This is the upper outer housing of a robot vacuum's mains-powered dock, and people will lift the 4.2 kg dock by it. Datum: the floor under the parked robot's centre, y to the rear. It stands on a base at z 58, 191 mm to each side at y 14, 178 mm at y 200, with its back at y 312. The robot, 345 mm across and 85 mm high, backs in through the plane y 14. A bag chamber stands in the top, screwed at its floor to parts that are themselves screwed to the base: its flange is an oval of 82.5 mm radius about centres 34 mm either side at y 199, underside at z 282.5, its body 73.4 mm in radius. A 17.5 mm wide tongue on the chamber reaches down to z 251 and shows at the front from z 254 up. A loose lid, an oval of 82.8 mm radius about the same centres, covers the flange and fills the neck up to z 299.6. Limits are 430 mm width and 340 mm height; 60,000 a year.

The shell has to join a wide garage to a narrow chamber, so I flare it from a neck 237 mm wide at z 300 to 382 mm at the seam. The inside widens downward too, so one core draws straight out of the bottom. A single slide forms the mouth and the notch for the tongue.

The mouth is an arch, 366 mm wide at the seam and reaching up to z 125.5, about 10 mm clear of the robot at each side. The wall is 3.5 mm, thinned to between 2.2 and 3 mm at the flat front. In the neck, above z 282.5, the lid's recess thins the wall toward the rim: from about 2.9 mm to 1.2 mm at the sides, from 3.4 mm to 1.7 mm at the front, and from 4.3 mm to 1.7 mm at the back.

Inside the neck a ledge 2.5 mm thick carries the chamber's flange. Four bosses under it take screws from above, so none shows outside. When the dock is lifted, the ledge presses up under the flange with at most 41 N, and the screws only keep the ledge drawn up to the flange. The notch is 18 mm wide. The shell encloses mains parts, so the material is flame-retardant PC-ABS.

The model, in CadQuery:

```python
"""Dock shell."""

import math
import cadquery as cq

DRAFT = 0.6  # ribs, posts and hidden walls
SCREW = {"pilot": 2.3, "boss": 5.6}  # thread-forming ST2.9
MOUTH_Y, WAIST_Y, SEAM_Z, DOCK_H, DOCK_WALL = 14, 200, 58, 300, 3.5
SHELL_ROWS = [
    (58, 191, 178, -152, 312, 106, 104),
    (80, 186.5, 175, -106, 311.5, 98, 103),
    (102, 180, 170, -58, 310, 90, 102.5),
    (124, 172.5, 164.5, -6, 308, 84, 102),
    (146, 164.5, 158, 44, 305, 83, 101),
    (168, 156, 151, 77, 302, 84, 100),
    (190, 146.5, 143, 93, 299, 85, 98),
    (212, 138, 135.5, 101, 296, 86, 95),
    (234, 130.5, 129, 106, 293, 86, 92),
    (256, 125, 124, 109.5, 290, 85.5, 89),
    (278, 121, 120.5, 112, 287, 85, 86.5),
    (300, 118.5, 118.5, 114, 284, 84, 84),
]
SHELL_RUN_OUT = [(14, 198.5, 183.5, -244, 314, 122, 106), (36, 195, 181, -198, 313, 114, 105)]
ARCH = [(183, 58), (180, 74), (173, 91), (161, 105), (144, 116), (122, 122.5), (95, 125), (50, 125.5)]  # the mouth's edge, x and z
NECK_Y, NECK_X, NECK_R = 199, 34, 83.3  # the lid's oval: its middle, half its straight, and its radius
NOTCH_W = 18
NOTCH_Z = 254
LEDGE_Z = 280
CHAMBER_R = 73.4


def plan(z, mouth, waist, front, back, front_r, back_r):
    """A level section of the dock. Low down it runs on past the mouth, where the shell is cut off."""
    half = lambda y: mouth + (waist - mouth) * (y - MOUTH_Y) / (WAIST_Y - MOUTH_Y)
    corners = [(half(front), front, 0), (half(back), back, 0), (-half(back), back, 0), (-half(front), front, 0)]
    face = cq.Face.makeFromWires(cq.Wire.makePolygon([cq.Vector(*p) for p in corners], close=True))
    face = face.fillet2D(front_r, [v for v in face.Vertices() if v.Y < front + 1])
    face = face.fillet2D(back_r, [v for v in face.Vertices() if v.Y > back - 1])
    return face.outerWire().translate(cq.Vector(0, 0, z))


def shell_room_rows():
    """The shell's rows, moved in by its wall square to the skin."""
    skin, rows = SHELL_RUN_OUT + SHELL_ROWS, []
    for k, row in enumerate(skin):
        below, above = skin[max(k - 1, 0)], skin[min(k + 1, len(skin) - 1)]
        by = [DOCK_WALL * math.hypot(1, (b - a) / (above[0] - below[0])) for a, b in zip(below, above)]
        rows.append((row[0], row[1] - by[1], row[2] - by[2], row[3] + by[3], row[4] - by[4], row[5] - DOCK_WALL - 1, row[6] - DOCK_WALL))
    return rows


def loft(rows):
    return cq.Workplane(obj=cq.Solid.makeLoft([plan(*row) for row in rows]))


def arch(start, end):
    """The mouth above the seam, cut from start to end along y."""
    foot = SEAM_Z - 5
    x = ARCH[0][0]
    return (
        cq.Workplane("XZ", origin=(0, start, 0))
        .spline(ARCH + [(-x, z) for x, z in ARCH[::-1]], tangents=[(-0.04, 1), (-0.04, -1)])
        .lineTo(-x, foot)
        .lineTo(x, foot)
        .close()
        .extrude(start - end)
    )


def notch_bar():
    half, edge = NOTCH_W / 2, 4
    wide, low, bend = half + edge, DOCK_H - edge, edge * math.sqrt(0.5)
    return (
        cq.Workplane("XZ")
        .moveTo(-half, NOTCH_Z + half)
        .threePointArc((0, NOTCH_Z), (half, NOTCH_Z + half))
        .lineTo(half, low)
        .threePointArc((wide - bend, low + bend), (wide, DOCK_H))
        .lineTo(wide, DOCK_H + 30)
        .lineTo(-wide, DOCK_H + 30)
        .lineTo(-wide, DOCK_H)
        .threePointArc((bend - wide, low + bend), (-half, low))
        .close()
        .extrude(-(NECK_Y - CHAMBER_R + 1))
    )


def neck(z, plane="XY"):
    """A workplane on the neck's middle. On "back" it faces down."""
    return cq.Workplane(plane, origin=(0, NECK_Y, z))


# The ledge screws' spacing, across and along
LEDGE_SCREWS = (
    2 * (NECK_X + 77.6 * math.cos(math.radians(50))),
    2 * 77.6 * math.sin(math.radians(50)),
)

lip = MOUTH_Y + 2.2

# The skin, cut off at the seam and the mouth
body = loft(SHELL_RUN_OUT + SHELL_ROWS).intersect(
    cq.Workplane("XY", origin=(0, MOUTH_Y, SEAM_Z)).box(600, 400, 400, centered=(True, False, False))
)

room = loft(shell_room_rows()).intersect(
    cq.Workplane("YZ")
    .polyline([(lip, SEAM_Z - 1), (400, SEAM_Z - 1), (400, LEDGE_Z), (lip + 2.3, LEDGE_Z)])
    .close()
    .extrude(300, both=True)
)
body = body.cut(room).cut(arch(MOUTH_Y - 1, lip + 1.2))

# The neck: the lid's seat, the ledge that carries the bag chamber, and the notch
seat = neck(DOCK_H, "back").slot2D(2 * (NECK_X + NECK_R), 2 * NECK_R).extrude(DOCK_H - LEDGE_Z - 2.5, taper=DRAFT)
chamber_r = CHAMBER_R + 0.8
chamber = neck(LEDGE_Z - 1).slot2D(2 * (NECK_X + chamber_r), 2 * chamber_r).extrude(DOCK_H - LEDGE_Z + 1)
bosses = neck(LEDGE_Z, "back").rarray(*LEDGE_SCREWS, 2, 2).circle((SCREW["boss"] + 0.2) / 2).extrude(6, taper=DRAFT)
pilots = neck(LEDGE_Z - 6).rarray(*LEDGE_SCREWS, 2, 2).circle(SCREW["pilot"] / 2).extrude(9)

result = body.cut(seat).cut(chamber).union(bosses).cut(pilots).cut(notch_bar())
```
